The rear wheel of a model's track returns the belt and carries its tension. Datum: the shoulder on its fixed axle, outboard positive.

- Two 685 ball bearings, 5 x 11 x 5 mm, sit on the axle at 0 to 5 and 7 to 12 mm. A spacer 6.5 mm across, between their inner rings, sets the gap.
- The belt has slots 7 mm wide and 3.4 mm long at 6.70 mm pitch, centred at 9 mm. Its web is 1 mm thick and its loop is laid out for 15 teeth.
- Guide horns on the belt pass just inboard of -0.4 mm; keep that space free.
- Belt load: up to 30 N in all when the track jams.
- The bearings must not be forced against each other in assembly.
- 40 a year.

Belt tension never leaves this wheel, so it gets ball bearings where a plain bore would drag. The load acts at 9 mm, between the bearing centres at 2.5 and 9.5 mm, and the outer one takes most of it: 30 x 6.5 / 7 = 28 N.

The wheel is PETG, printed on its outer face with the teeth on the bed. The seats are then reamed to 11.03 mm, which leaves a film for glue. A relief at the end of the inner seat gives the reamer room to run out.

The inner bearing stops on a land at 5 mm. The outer seat goes 0.5 mm deeper than its bearing, so that bearing stops on the spacer and the two can't be forced together.

Fifteen teeth stand on a 31 mm rim, 6 mm wide and 2.9 mm thick at the root, with tapered tips. The 15 mm hub leaves 2 mm round the bearings, and five spokes and a disc carry the rim.

CAD program (FreeCAD, mm):

```python
"""Idler."""

import FreeCAD as App
import Part
from FreeCAD import Vector

PUSH = 0.2
LEAD = 0.4
TEETH = 15
PITCH_R = 16
WEB = 1
WHEEL_R = PITCH_R - WEB / 2
WHEEL_W = 12
RIM_T, DISC_T, SPOKES, SPOKE_T, SPOKE_INSET = 1, 0.8, 5, 1, 2
TOOTH_H, TOOTH_ROOT, TOOTH_TIP, TOOTH_W, TOOTH_CHAMFER = 3.2, 2.9, 1.2, 6, 1
IDLER_HUB_D = 15
BEARING_W = 5
SPACER_L = 2
SEAT_D, SEAT_RELIEF = 11.03, 1  # leaves a film for the glue; the reamer runs out in the relief
INNER_SEAT_Z = BEARING_W
OUTER_SEAT_Z = INNER_SEAT_Z + SPACER_L - 0.5  # the inner bearing stops on the land, the outer on the spacer
ORIGIN, Z_AXIS = Vector(0, 0, 0), Vector(0, 0, 1)


def outline(points):
    return Part.Face(Part.makePolygon(points + points[:1]))


def turned(corners):
    """A profile of (radius, z), revolved about z."""
    return outline([Vector(r, 0, z) for r, z in corners]).revolve(ORIGIN, Z_AXIS, 360)


def wheel_blank(hub_d):
    """Rim, spokes and hub, with the disc at the outer face."""
    wheel = Part.makeCylinder(WHEEL_R, WHEEL_W)
    wheel = wheel.cut(Part.makeCylinder(WHEEL_R - RIM_T, WHEEL_W - DISC_T))
    hub = Part.makeCylinder(hub_d / 2, WHEEL_W)
    spoke = Part.makeBox(WHEEL_R - RIM_T / 2 - hub_d / 2 + SPOKE_T, SPOKE_T, WHEEL_W - SPOKE_INSET,
                         Vector(hub_d / 2 - SPOKE_T, -SPOKE_T / 2, SPOKE_INSET))
    spokes = [spoke.rotated(ORIGIN, Z_AXIS, 90 + 180 / SPOKES + i * 360 / SPOKES) for i in range(SPOKES)]
    return wheel.multiFuse([hub] + spokes).removeSplitter()


def add_teeth(wheel):
    """Their flanks are upright through the web, and their tips lead into its slots both ways."""
    flank = [(-RIM_T / 2, TOOTH_ROOT / 2), (WEB, TOOTH_ROOT / 2), (TOOTH_H, TOOTH_TIP / 2)]
    corners = flank + [(x, -y) for x, y in flank[::-1]]
    tooth = outline([Vector(x, y, 0) for x, y in corners]).extrude(Vector(0, 0, -TOOTH_W))
    tip_edges = [e for e in tooth.Edges if e.CenterOfMass.x > TOOTH_H - 0.01 and e.BoundBox.ZLength < 0.01]
    tooth = tooth.makeChamfer(TOOTH_CHAMFER, tip_edges)
    tooth = tooth.translated(Vector(WHEEL_R, 0, WHEEL_W))
    teeth = [tooth.rotated(ORIGIN, Z_AXIS, 90 + i * 360 / TEETH) for i in range(TEETH)]
    return wheel.multiFuse(teeth).removeSplitter()


idler = add_teeth(wheel_blank(IDLER_HUB_D))
seat, land = SEAT_D / 2, SEAT_D / 2 - 0.8  # reamed seats for two bearings 685
relief = INNER_SEAT_Z - SEAT_RELIEF
idler = idler.cut(turned([
    (0, 0), (seat + LEAD, 0), (seat, LEAD), (seat, relief - PUSH), (seat + PUSH, relief), (seat + PUSH, INNER_SEAT_Z), (land, INNER_SEAT_Z),
    (land, OUTER_SEAT_Z - 0.8), (seat, OUTER_SEAT_Z), (seat, WHEEL_W - LEAD), (seat + LEAD, WHEEL_W), (0, WHEEL_W)]))

result = idler.removeSplitter()
Part.show(result)
```
